A sheet-steel lid closes the top of a machine's head. Two latches hold its front; its rear edge must be held down without tools or loose parts. Design the piece that does this, two per lid.

- The lid is 1.2 mm steel. It lies on a ledge of 1.2 mm sheet, which supports its last 7 mm at the rear.
- Lid, ledge and this piece are painted, which adds 0.1 mm to each face.
- To open, the front is lifted by up to about 5 degrees and the lid is drawn forward 8 mm. It must then be free.
- Someone may tug at the rear edge with 50 N, shared by two pieces.
- Nothing may show on top of the lid.
- 3,000 a year.

Drawing the lid forward by 8 mm can free a hook that reaches less than that under the ledge, so the piece is a flat tongue with a 6 mm reach. It is 1.2 mm DC01 like the lid, 30 mm wide and 26 long, cut and folded with a small step.

The flat front part, about 14.5 mm long, lies under the lid and is spot-welded there. A broad, flat electrode on the lid's top keeps dents small, and any mark is sanded off before painting, which leaves the top clean. A 30 degree step then drops the hook by 2.3 mm. The ledge takes 1.2 mm of that and paint on the four faces 0.4, which leaves a gap of 0.7 mm. The step ends 1.5 mm before the ledge's edge, so its bend doesn't touch the ledge.

The lid needs that gap to be lifted by 5 degrees. It tips on its rear edge, 7 mm behind the ledge's edge, so 5 degrees takes a little over 0.6 mm. A drop of 1.8 mm would hold the lid closer, but its gap of 0.2 mm would be used up at 1.6 degrees, and lifting the front further would pry the hook open. The lid's weight keeps it on the ledge, but a tug can raise the rear edge by 0.7 mm.

A tug of 25 N at the hook's tip bends the tongue most at its spot welds. With these in the middle of the flat part, the lever is 18.7 mm, which gives 468 N mm. On a 30 x 1.2 section that is 65 MPa, less than half the 140 MPa at which soft DC01 begins to yield, so the hook won't bend open.

The model, in CadQuery:

```python
"""Lid tongue. Spot-welded under the lid; y = 0 is the edge of the ledge that it hooks under"""

from math import radians, tan
import cadquery as cq

THIN = 1.2
TONGUE_W, TONGUE_L, TONGUE_HOOK, TONGUE_DROP, TONGUE_BEND = 30, 26, 6, 2.3, 30  # hook the lid under the rear ledge; the drop lets it tilt by 5 degrees

knee, run = -1.5, TONGUE_DROP / tan(radians(TONGUE_BEND))
miter = THIN * tan(radians(TONGUE_BEND / 2))

tongue = (
    cq.Workplane("YZ")
    .polyline([
        (TONGUE_HOOK, -TONGUE_DROP),
        (knee, -TONGUE_DROP),
        (knee - run, 0),
        (TONGUE_HOOK - TONGUE_L, 0),
        (TONGUE_HOOK - TONGUE_L, -THIN),
        (knee - run - miter, -THIN),
        (knee - miter, -TONGUE_DROP - THIN),
        (TONGUE_HOOK, -TONGUE_DROP - THIN),
    ])
    .close()
    .extrude(TONGUE_W / 2, both=True)
)

# an inside radius of THIN in each bend
for y, z, radius in [
    (knee, -TONGUE_DROP, THIN),
    (knee - miter, -TONGUE_DROP - THIN, 2 * THIN),
    (knee - run, 0, 2 * THIN),
    (knee - run - miter, -THIN, THIN),
]:
    tongue = tongue.edges("|X").edges(cq.selectors.NearestToPointSelector((0, y, z))).fillet(radius)

result = tongue
```
